- Job: close the hole above a sunken screw in the carrying handle of a cleanroom pod, so that wash water and dirt do not collect there.
- Datum: the handle's flat top face and the hole's axis.
- The hole is 9.4 mm across and straight for the first 3 mm, then narrows slightly. The screw's head lies 19.5 mm down.
- The flat round the hole is 12.8 mm across; outside it the handle's edge is rounded.
- The handle is rigid polycarbonate. The hole can be reached only from above.
- The pod is washed in deionised water and dried at up to 60 °C. If the hole is tight, air warmed from 20 °C gains 14 kPa and pushes outward with 0.014 x 69 mm² = 1 N.
- No other load, and no grease or glue.
- 20,000 are needed a year.

With no glue allowed, the cap has to hold and seal by its own squeeze, so it is a soft TPE plug.

A ring round the shank does the work. It is 10 mm across in a 9.4 mm hole, so it is pressed in by 0.3 mm all round and touches along a narrow band. The shank itself is only 0.06 mm over the hole, enough to keep the cap straight without making it hard to push in. It is 2.8 mm long, so it stays within the straight 3 mm of the hole.

The shank is hollow, with a wall of about 1.5 mm. That lets the ring give inward as it enters. The injection mould parts under the head, and the soft ring is pulled out of it without slides.

The head is 12.5 mm across, so it covers the hole's rim by 1.5 mm and still lies on the flat. It is 1.2 mm thick with a rounded edge. Its hold against the 1 N of warm air is to be tested.

The model, in build123d:

```python
"""Handle cap. A soft plug; the ring on its shank grips the bore and keeps wash water out"""

from math import radians, tan
from build123d import *

DRAFT = 1
PRESS = 0.06  # the shank's diameter over the bore's; the ring stands out further
HANDLE_BORE_D = 9.4
CAP_D, CAP_T, PLUG_LENGTH, PLUG_RING = 12.5, 1.2, 3, 0.3
CUT = Mode.SUBTRACT


def boss(d, start, end, draft=DRAFT, mode=Mode.ADD):
    """A drafted boss or recess."""
    height, plane = abs(end - start), Plane((0, 0, start), z_dir=(0, 0, end - start))
    add(Solid.make_cone(d / 2, d / 2 - height * tan(radians(draft)), height, plane), mode=mode)


def pin(d, start, end, mode=Mode.ADD):
    """A straight pin or pin hole."""
    add(Solid.make_cylinder(d / 2, abs(end - start), Plane.XY.offset(min(start, end))), mode=mode)


tip = 0.2 - PLUG_LENGTH
with BuildPart() as cap:
    pin(CAP_D, 0, CAP_T)
    fillet(cap.edges().sort_by(Axis.Z)[-1], 0.6)
    pin(HANDLE_BORE_D + PRESS, 0, tip)
    with Locations((0, 0, tip / 2)):
        Torus(HANDLE_BORE_D / 2 + PLUG_RING - 0.8, 0.8)
    chamfer(cap.edges().sort_by(Axis.Z)[0], 0.3)
    boss(HANDLE_BORE_D - 3, tip, 0, mode=CUT)

result = cap.part
```
